Design the housing that nests a 127.76 x 85.48 mm laboratory plate (±0.5 mm) round a heating block at up to 100 °C and keeps hands off the heat; 3,000 are needed a year. From the centre of a nominal plate that rests against the nest's rear and right pads, and from the housing's lower edge, the block's top is 108 x 72 mm at 25 mm height, with a sealing ring 3 mm wide and 2 mm thick round it on a flange at 18.7 mm, and four M3 screws rise at x ±61.5, y ±19 mm from seats at 14.5 mm; spring clips push the plate from the front at x ±53.8 mm and from the left at y 33.5 mm, two 2 mm release arms at x ±6.3 mm swing 40° through the front about an axle at y -45, height 12.55 mm, a 0.8 mm thick sensor board stands at x 67.5 mm, 21 mm wide from 3 to 19 mm height and 12 mm wide from there up to 43.5 mm, behind a 16 mm wide window glued in from 36 to 45 mm, and two pips of 1.5 mm radius at x ±69.5, y -21.5 mm, up to 33 mm height, serve the lid. It bears 148 m/s² of shaking, 60 N of hand pressure, about 115 N from each arm at its lower stop, 10 ml spills and 70% ethanol, within 165 x 135 x 50 mm.

Hands, heat and a complicated nest all meet in this piece, so it is injection-moulded in PBT-GF30, which stays stiff at 100 °C. The skirt is 2 mm thick and the rim 1.5 mm, both hollow, so that air separates the grip from the block.

Rear and right pads locate the plate. Ribs opposite them make a nest of 128.4 x 86.2 mm, which admits the largest plate. Each clip gets a blind well behind a dam 7.6 mm above the floor, so a spill cannot run down it. The only floor opening narrows upward and squeezes the seal. A rear sill 3.5 mm above the floor lets excess liquid out.

Two 3.8 mm slots pass the arms; 3.5 mm thick shelves behind them take the lower stop. These slots need the mould's one slide. Four 8 mm bosses hold brass inserts. A 45 mm post houses the sensor, its top chamfered to guide the plate in.

CAD program (build123d, mm):

```python
"""Shell."""

from math import radians, sqrt, tan
from build123d import *

PLATE_X = 127.76 / 2
PLATE_Y = 85.48 / 2
SHELL_X, SHELL_FRONT, SHELL_REAR, SHELL_R, BOW_R = 74.5, -60.5, 55, 12, 450
SLOPE, DRAFT, POCKET_DRAFT = 4, 0.5, 1
LEDGE_Z, LEDGE_W, RIM_Z, ARCH_H = 29, 2.5, 36, 2.3
WALL, RIM_WALL = 2, 1.5
POCKET_X, POCKET_Y, POCKET_R = 65, 44.5, 2
FLOOR_Z = 21
UNDER_Z = FLOOR_Z - WALL
RIM_EDGE, LEDGE_EDGE, ROOT_R = 1, 1.3, 0.8
NOTCH_X, NOTCH_Z, NOTCH_LEAN, NOTCH_RADII = 14.5, 25.5, 10, (3.5, 5)
RECESS_X, RECESS_Z, RECESS_RADII = 18, 5.5, (4.5, 7)
REAR_NOTCH_Z, REAR_RECESS_Z, REAR_RECESS_RADII = 24.5, 21, (3, 4)  # the lowest sill, where spills run off
SLOT_X, SLOT_W, SLOT_Z, SLOT_TOP = 6.3, 3.8, 6.5, NOTCH_Z - RIM_WALL
SHELF_Y, SHELF_W, SHELF_T = -53.9, 3.5, 3.5
NEST_L, NEST_W, PAD_TOP = 128.4, 86.2, 31  # SBS nest, between the pads
REAR_PAD_X, REAR_PAD_W, END_PAD_Y, END_PAD_W = 42, 26, 30, 8
FRONT_RIB_X, LEFT_RIB_YS, RIB_W = 38, (-END_PAD_Y, 15), 3
PIP_Y, PIP_H, PIP_R = -21.5, 4, 1.5
SIGN_X, SIGN_Y, SIGN_R, SIGN_H, SIGN_LINE = 26, -51, 5, 0.3, 0.8
POST_X, POST_T, POST_Y, POST_Z, POST_LEAD = 64.8, 4.9, 10, 45, 1
WINDOW_Y, WINDOW_FRONT, WINDOW_BACK = 8, POST_X + 0.2, 68.3
WINDOW_WALL, GLUE, BAFFLE_Y, BACKING_Y, BACKING_Z = 1, 0.05, 1.2, 8.8, 9
BOSS_X, BOSS_Y, BOSS_D, INSERT_D, INSERT_L = 61.5, 19, 8, 4, 4
SEAT_Z = 14.5
TOP_X = 54
TOP_Y = 36
TOP_R = 6
GASKET_GAP = 3.2
GASKET_TAPER = 25
CLIP_W, CLIP_T = 11, 0.4
CLIP_X, CLIP_Y, CLIP_BAY, CLIP_BAY_Y, CLIP_BAY_R = 53.8, 33.5, 7.5, -7.1, 1.2
CLIP_COCK = 10
DAM_Y, DAM_Z, WELL_Z, WELL_BACK, SOCKET_Z = -4.3, 28.6, 8.4, -6.6, 13
CLIP_PLACES = [Location((x, -PLATE_Y, 0)) for x in (-CLIP_X, CLIP_X)] + [Location((-PLATE_X, CLIP_Y, 0), (0, 0, -90))]
BOARD_T = 0.8
STEM_Y = 6
STEM_Z = 43.5
BOARD_X = WINDOW_BACK - GLUE - BOARD_T
ON_Z = (Align.CENTER, Align.CENTER, Align.MIN)
BOSSES = [(sx * BOSS_X, sy * BOSS_Y) for sx in (-1, 1) for sy in (-1, 1)]


def level(z):
    return Plane.XY.offset(z)


def rounded(corners):
    """A face through corners (x, y) or (x, y, radius)."""
    with BuildSketch(mode=Mode.PRIVATE) as sketch:
        with BuildLine():
            Polyline([c[:2] for c in corners], close=True)
        make_face()
        for x, y, *radius in corners:
            if radius:
                fillet(sketch.vertices().sort_by_distance((x, y, 0))[0], radius[0])
    return sketch.sketch


def both_sides(corners):
    """The right half of an outline, and its mirror image."""
    return corners + [(-x, *rest) for x, *rest in reversed(corners)]


def crest(part, z):
    """The upper edges of the walls that stand on height z."""
    walls = [f for f in part.faces() if abs(f.bounding_box().min.Z - z) < 0.01 and f.bounding_box().size.Z > 1]
    return [e for f in walls for e in f.edges() if e.bounding_box().min.Z > z + 1]


def skirt(inset, height):
    """The shell's sloping body with its bowed front, inset from the outside."""
    x, rear, r = SHELL_X - inset, SHELL_REAR - inset, BOW_R - inset
    corner = SHELL_FRONT + BOW_R - sqrt(r * r - x * x)
    with BuildPart(mode=Mode.PRIVATE) as body:
        with BuildSketch() as plan:
            with BuildLine():
                Polyline((x, corner), (x, rear), (-x, rear), (-x, corner))
                ThreePointArc((-x, corner), (0, SHELL_FRONT + inset), (x, corner))
            make_face()
            fillet(plan.vertices(), SHELL_R - inset)
        extrude(amount=height, taper=SLOPE)
    return body.part


def scoop(way, x, z, top, lean, root_r, lip_r, wall=0):
    """A U-shaped cut with rounded lips, through the shell's front (way 1) or rear (-1); wall moves it into the material."""
    x, z, top = x + wall, z - wall, top - wall
    lip = x + (top - z) * tan(radians(lean))
    with BuildPart(mode=Mode.PRIVATE) as cut:
        with BuildSketch(Plane.XZ.offset(way)):
            add(rounded(both_sides([(x, z, root_r + wall), (lip, top, lip_r - wall), (lip + 12, top), (lip + 12, POST_Z)])))
        extrude(amount=70 * way)
    return cut.part


def notches(wall=0):
    return [scoop(way, NOTCH_X, z, RIM_Z, NOTCH_LEAN, *NOTCH_RADII, wall) for way, z in ((1, NOTCH_Z), (-1, REAR_NOTCH_Z))]


def recesses(wall=0):
    """The ledge dips round the lever in front, and round the notch at the rear."""
    return [scoop(1, RECESS_X, RECESS_Z, LEDGE_Z, POCKET_DRAFT, *RECESS_RADII, wall), scoop(-1, RECESS_X, REAR_RECESS_Z, LEDGE_Z, NOTCH_LEAN, *REAR_RECESS_RADII, wall)]


def pocket(wall=0, floor=FLOOR_Z):
    with BuildPart(mode=Mode.PRIVATE) as room:
        with BuildSketch(level(floor)):
            RectangleRounded(2 * (POCKET_X + wall), 2 * (POCKET_Y + wall), POCKET_R + wall)
        extrude(amount=POST_Z - floor, taper=-POCKET_DRAFT)
    return room.part


def block(x0, x1, y0, y1, z, height, taper=DRAFT):
    """A drafted block that stands on z, or hangs from it."""
    with BuildPart(mode=Mode.PRIVATE) as body:
        with BuildSketch(level(z)), Locations(((x0 + x1) / 2, (y0 + y1) / 2)):
            Rectangle(x1 - x0, y1 - y0)
        extrude(amount=abs(height), dir=(0, 0, height), taper=taper)
    return body.part


def pad(width, proud):
    """A pad of the nest with its lead-in: its face is at y = 0, the wall at y = -proud."""
    lean = (PAD_TOP - FLOOR_Z) * tan(radians(DRAFT))
    with BuildPart(mode=Mode.PRIVATE) as body:
        with BuildSketch(Plane.YZ):
            add(rounded([(0, FLOOR_Z), (-lean, PAD_TOP), (-proud - 0.5, RIM_Z - 1.5), (-proud - 0.5, FLOOR_Z)]))
        extrude(amount=width, both=True)
        add(block(-width / 2, width / 2, -5, 5, FLOOR_Z, RIM_Z), mode=Mode.INTERSECT)
    return body.part


def clip_well():
    """A clip's bay in the rim, and under it a blind well behind a dam, which ends in a wedge-shaped socket for the foot."""
    lean = (DAM_Z - WELL_Z) * tan(radians(DRAFT))
    socket = [(DAM_Y - CLIP_T - (z - WELL_Z) * tan(radians(CLIP_COCK)), z) for z in (SOCKET_Z, WELL_Z)]
    with BuildPart(mode=Mode.PRIVATE) as well:
        with BuildSketch(Plane.YZ):
            add(rounded([(DAM_Y, WELL_Z), (DAM_Y + lean, DAM_Z), (WELL_BACK - lean, DAM_Z), (WELL_BACK, SOCKET_Z + 1), *socket]))
        extrude(amount=CLIP_BAY, both=True)
        add(block(-CLIP_W / 2, CLIP_W / 2, -10, 0, WELL_Z, RIM_Z, -3 * DRAFT), mode=Mode.INTERSECT)
        with BuildSketch(level(DAM_Z)):
            RectangleRounded(2 * CLIP_BAY, -2 * CLIP_BAY_Y, CLIP_BAY_R)
        extrude(amount=RIM_Z - DAM_Z, taper=-DRAFT)
    return well.part


def shell_outside():
    """The shell's outer form, before it is hollowed."""
    with BuildPart() as rim:
        add(skirt(LEDGE_W, RIM_Z))
        add([pocket(), *notches()], mode=Mode.SUBTRACT)
        fillet(crest(rim.part, 0) + crest(rim.part, FLOOR_Z), RIM_EDGE)
        fillet(rim.edges().filter_by_position(Axis.Z, FLOOR_Z - 0.01, FLOOR_Z + 0.01), ROOT_R)
    with BuildPart() as shell:
        add(skirt(0, LEDGE_Z))
        add(recesses(), mode=Mode.SUBTRACT)
        fillet(crest(shell.part, 0), LEDGE_EDGE)
        add(pocket(1, FLOOR_Z - 1), mode=Mode.SUBTRACT)
        add(rim.part)
        fillet([e for e in shell.edges(Select.NEW) if e.center().Z > 1 and max(abs(e.center().X) - POCKET_X, abs(e.center().Y) - POCKET_Y) > 2], ROOT_R)

        # SBS nest: the clips push the plate against the rear and right pads
        front, left = NEST_W - PLATE_Y, NEST_L - PLATE_X
        with Locations([Location((x, PLATE_Y), 180) for x in (-REAR_PAD_X, REAR_PAD_X)]):
            add(pad(REAR_PAD_W, POCKET_Y - PLATE_Y))
        with Locations([Location((PLATE_X, y), 90) for y in (-END_PAD_Y, END_PAD_Y)]):
            add(pad(END_PAD_W, POCKET_X - PLATE_X))
        with Locations([(x, -front) for x in (-FRONT_RIB_X, FRONT_RIB_X)]):
            add(pad(RIB_W, POCKET_Y - front))
        with Locations([Location((-left, y), -90) for y in LEFT_RIB_YS]):
            add(pad(RIB_W, POCKET_X - left))

        # Post of the height sensor with a lead-in for the plate, and the seat of its window
        add(block(POST_X, POST_X + POST_T, -POST_Y, POST_Y, FLOOR_Z, POST_Z - FLOOR_Z))
        chamfer(shell.faces().sort_by(Axis.Z)[-1].edges().sort_by(Axis.X)[0], POST_LEAD)
        fillet(shell.faces().sort_by(Axis.Z)[-1].edges().filter_by(Axis.X), 1.2)
        add(block(POST_X - 1, WINDOW_BACK, -WINDOW_Y - GLUE, WINDOW_Y + GLUE, RIM_Z, POST_Z, -DRAFT), mode=Mode.SUBTRACT)
        # A baffle between emitter and detector keeps the window's own reflection out
        add(block(WINDOW_FRONT + WINDOW_WALL + GLUE, BOARD_X - 0.1, -BAFFLE_Y, BAFFLE_Y, RIM_Z, STEM_Z - RIM_Z))

        # Pips for the lid; they run down to the ledge
        pip_x = SHELL_X - LEDGE_W - RIM_Z * tan(radians(SLOPE))
        with Locations([(x, PIP_Y, LEDGE_Z) for x in (-pip_x, pip_x)]):
            add(turned([(0, -0.5), (PIP_R + 0.1, -0.5), (PIP_R, PIP_H, PIP_R - 0.2), (0, PIP_H)]))

        # Raised warning triangles
        with BuildSketch(level(RIM_Z)):
            with Locations([(x, SIGN_Y) for x in (-SIGN_X, SIGN_X)]):
                RegularPolygon(SIGN_R, 3, rotation=90)
                RegularPolygon(SIGN_R - 2 * SIGN_LINE, 3, rotation=90, mode=Mode.SUBTRACT)
            with Locations((SIGN_X, SIGN_Y + 0.3)):
                Rectangle(SIGN_LINE, 3 * SIGN_LINE)
            with Locations((-SIGN_X, SIGN_Y - 0.4)):
                Rectangle(3 * SIGN_LINE, SIGN_LINE)
        extrude(amount=SIGN_H)

        with Locations(CLIP_PLACES):
            add(clip_well(), mode=Mode.SUBTRACT)
    return shell.part


def shell_hollow():
    """The room under the shell, between its walls, ribs and bosses."""
    with BuildPart() as rim:
        add(skirt(LEDGE_W + RIM_WALL, RIM_Z - RIM_WALL))
        fillet(crest(rim.part, 0), 0.5)
        add(notches(RIM_WALL), mode=Mode.SUBTRACT)
    with BuildPart() as room:
        add(skirt(WALL, LEDGE_Z - WALL))
        fillet(crest(room.part, 0), 0.6)
        add(recesses(RIM_WALL), mode=Mode.SUBTRACT)
        add(rim.part)
        add(pocket(RIM_WALL, UNDER_Z), mode=Mode.SUBTRACT)
        # The floor's only opening takes the gasket in, narrows upward, and squeezes it against the heating block
        with BuildSketch(level(UNDER_Z)):
            RectangleRounded(2 * (TOP_X + GASKET_GAP), 2 * (TOP_Y + GASKET_GAP), TOP_R + GASKET_GAP)
        extrude(amount=WALL + 1, taper=GASKET_TAPER)
        # Walls round the clips' bays, wells and sockets
        half, under = CLIP_W / 2 + WALL - 0.2, LEDGE_Z - WALL
        with Locations(CLIP_PLACES):
            add(block(-CLIP_BAY - RIM_WALL, CLIP_BAY + RIM_WALL, -20, 0, under, RIM_Z, -DRAFT), mode=Mode.SUBTRACT)
            add(block(-half, half, WELL_BACK - RIM_WALL, DAM_Y + WALL, under, SOCKET_Z - 0.2 - under), mode=Mode.SUBTRACT)
            add(block(-half + 0.2, half - 0.2, WELL_BACK, DAM_Y + WALL - 0.2, SOCKET_Z, WELL_Z - RIM_WALL - SOCKET_Z), mode=Mode.SUBTRACT)
        # Chute of the board, the baffle's root, and two ribs that stop and back the board
        add(block(WINDOW_FRONT + WINDOW_WALL, WINDOW_BACK, -STEM_Y - 0.2, STEM_Y + 0.2, RIM_Z, UNDER_Z - RIM_Z, -DRAFT))
        add(block(WINDOW_FRONT, BOARD_X - 0.1, -BAFFLE_Y, BAFFLE_Y, RIM_Z, UNDER_Z - RIM_Z), mode=Mode.SUBTRACT)
        with Locations([(0, y) for y in (-BACKING_Y, BACKING_Y)]):
            add(block(POCKET_X, SHELL_X, -RIM_WALL / 2, RIM_WALL / 2, UNDER_Z, RIM_Z, -DRAFT), mode=Mode.SUBTRACT)
            add(block(WINDOW_BACK, SHELL_X, -RIM_WALL / 2, RIM_WALL / 2, UNDER_Z, BACKING_Z - UNDER_Z), mode=Mode.SUBTRACT)
        # Shelves behind the slots stop the lever
        with Locations([(x, 0) for x in (-SLOT_X, SLOT_X)]):
            add(block(-SHELF_W / 2, SHELF_W / 2, SHELL_FRONT, SHELF_Y, SLOT_Z, -SHELF_T), mode=Mode.SUBTRACT)
        # Bosses for the inserts
        with Locations([(x, y, SEAT_Z) for x, y in BOSSES]):
            Cone(BOSS_D / 2, BOSS_D / 2 + 0.1, UNDER_Z - SEAT_Z, align=ON_Z, mode=Mode.SUBTRACT)
            Cylinder(INSERT_D / 2, INSERT_L + 1.2, align=ON_Z)
    return room.part


def lever_slots(reach):
    """The two slots for the lever's arms, from behind the shelves outward."""
    with BuildPart(mode=Mode.PRIVATE) as slots:
        with BuildSketch(Plane.XZ.offset(-SHELF_Y - 1)), Locations([(x, (SLOT_Z + SLOT_TOP) / 2) for x in (-SLOT_X, SLOT_X)]):
            Rectangle(SLOT_W, SLOT_TOP - SLOT_Z)
        extrude(amount=reach)
    return slots.part


def front_arch(reach):
    """The front's lower edge is arched."""
    span = SHELL_X - SHELL_R
    with BuildPart(mode=Mode.PRIVATE) as arch:
        with BuildSketch(Plane.XZ.offset(POCKET_Y)):
            with BuildLine():
                ThreePointArc((-span, 0), (0, ARCH_H), (span, 0))
                Line((span, 0), (-span, 0))
            make_face()
        extrude(amount=reach)
    return arch.part


def turned(profile):
    """A solid turned about the Z axis, from its half section (r, z)."""
    with BuildPart() as part:
        with BuildSketch(Plane.XZ):
            add(rounded(profile))
        revolve(axis=Axis.Z)
    return part.part


with BuildPart() as shell:
    add(shell_outside())
    for cut in (shell_hollow(), lever_slots(10), front_arch(20)):
        add(cut, mode=Mode.SUBTRACT)

result = shell.part
```
